The stand of a palletizing robot is a sheet-steel cabinet, and a fitter reaches the controller inside it from the rear. We need the door leaf.

- Measure from the cabinet's centre line and the floor. The side panels end in flat lips that leave an opening from −150 to +150 mm; the lips stay flat to ±176 mm.
- The panels run from 234 to 1,276 mm high. The leaf lies on the outside of the lips and must not touch the lid above.
- Two weld-on lift-off hinges have their pins at +173 mm, 8 mm outside the lips, at heights 400 and 1,110. Their eyes land on the leaf's outer face between 157 and 163 mm.
- A quarter-turn lock with an M22 barrel sits at −130 mm, height 755, and grips the lip behind.
- Indoors and dry, opened by bare hands. No arm load.
- 400 a year.

The leaf only has to cover an opening and carry its own weight, so it is a flat blank of 1.5 mm DC01, laser cut. No bend is needed, because the lips behind support both long edges when it is shut.

At 330 mm wide it overlaps each lip by 15 mm and ends 8 mm short of the hinge pins, with metal under the eyes' landing. It runs from 236 to 1,274 mm, 2 mm inside the panels at top and bottom. That makes 1,038 mm of height and about 4 kg, light enough for one person to lift off.

The lock needs one 22.5 mm hole. The corners have a 5 mm radius, and both faces' outer edges are broken by 0.4 mm because hands take hold there. The hinge eyes are welded on before powder coating.

CAD program (CadQuery, mm):

```python
"""Door. Service door at the rear end, drawn flat: x is measured from the cabinet's centre line, y from the floor, and z = 0 is the outer face"""

import cadquery as cq

EDGE_BREAK = 0.4  # on cut edges that a hand meets
CABINET_SKIN, CABINET_LOW, CABINET_TOP = 1.5, 234, 1276
DOOR_WIDE, DOOR_MARGIN = 330, 2
DOOR_LOCK_Y, DOOR_LOCK_Z = -130, 755
PANEL_HOLE = 22.5

DOOR_Z = CABINET_LOW + DOOR_MARGIN, CABINET_TOP - DOOR_MARGIN

door = (
    cq.Workplane("XY", origin=(0, sum(DOOR_Z) / 2, 0))
    .box(DOOR_WIDE, DOOR_Z[1] - DOOR_Z[0], CABINET_SKIN, centered=(True, True, False))
    .edges("|Z")
    .fillet(5)
    .faces("<Z or >Z")
    .edges()
    .chamfer(EDGE_BREAK)
    .faces(">Z")
    .workplane(origin=(DOOR_LOCK_Y, DOOR_LOCK_Z, 0))
    .hole(PANEL_HOLE)
)

result = door
```
